Between the elbow and the wrist of a robot arm, a straight link has to bridge 258 mm from shoulder to shoulder. From each shoulder, 73 mm across, a spigot of 67.9 mm diameter and 24 mm length points inward. A 3 mm pin stands 2.5 mm out of each spigot, 3 mm from its shoulder; both pins are on the same side and must keep the two ends parallel. On that side a cable socket with a 14 mm round head also sits on the wrist spigot, 15.5 mm from the shoulder, and is fitted from outside. Bending reaches 200 N m at the elbow end, twist about 50 N m. Wires pass inside and a band clamp grips the outside. We need 500 a year, for indoor use with frequent wiping.

A straight round link is a length of tube, so no casting is needed. I take drawn 6061-T6, 2 7/8 inch (73.025 mm) with 3 mm wall, flush with the shoulders.

Both ends are bored to 68 mm, 25 mm deep. That leaves 0.05 mm all round for adhesive and 2.5 mm of wall. At 200 N m the bored section sees 200,000 × 36.5/346,000 = 21 MPa. Twist puts 50,000/(2π × 34² × 24) = 0.29 MPa on the glue. Bending at the elbow end puts more on it: 200,000/(π × 34² × 24) = 2.3 MPa at most, if the glue takes it all in shear. Toughened epoxy on blasted and degreased aluminium bears over 15 MPa, so screws aren't needed.

A 3.02 mm notch in each end fits over the pin and sets the angle while the glue cures. It runs 5 mm in, so the tube meets the shoulder before the notch meets the pin. Both notches and the 15 mm window for the socket are milled in one set-up, because any error between the notches would twist the wrist against the elbow. A 3 mm web remains between notch and window.

CAD program (CadQuery, mm):

```python
"""Forearm tube."""

import cadquery as cq

FOREARM = 392
SMALL_NECK = 42
DOWEL = 3
TUBE_D, TUBE_WALL = 73.025, 3  # 2 7/8 inch tube
TUBE_SEAT, SPIGOT_LENGTH = 34, 24  # radius bored in both ends, 1 mm deeper than the spigots are long
KEY_AT = 3
KEY_PLAY = 0.02
ELBOW_REACH = 78
FOREARM_END = 14  # from wrist 1's neck to the tube
TUBE_LENGTH = FOREARM - ELBOW_REACH - SMALL_NECK - FOREARM_END
PORT_WINDOW = 15
FOREARM_PORT = 15.5


def forearm_tube_section():
    end = [
        (TUBE_D / 2 - TUBE_WALL, SPIGOT_LENGTH + 1.5),
        (TUBE_SEAT, SPIGOT_LENGTH + 1),
        (TUBE_SEAT, 0.5),
        (TUBE_SEAT + 0.5, 0),
        (TUBE_D / 2, 0),
    ]
    return end + [(r, TUBE_LENGTH - z) for r, z in end[::-1]]


tube = (
    cq.Workplane("XZ")
    .polyline(forearm_tube_section())
    .close()
    .revolve(360, (0, 0, 0), (0, 1, 0))
)

keyways = (
    cq.Workplane("YZ")
    .pushPoints([(0, 0), (0, TUBE_LENGTH)])
    .slot2D(2 * KEY_AT + 1 + DOWEL + KEY_PLAY, DOWEL + KEY_PLAY, 90)
    .extrude(-TUBE_D)
)
window = (  # window for the tool line's socket
    cq.Workplane("YZ")
    .center(0, TUBE_LENGTH - FOREARM_PORT)
    .circle(PORT_WINDOW / 2)
    .extrude(-TUBE_D)
)

result = tube.cut(keyways).cut(window)
```
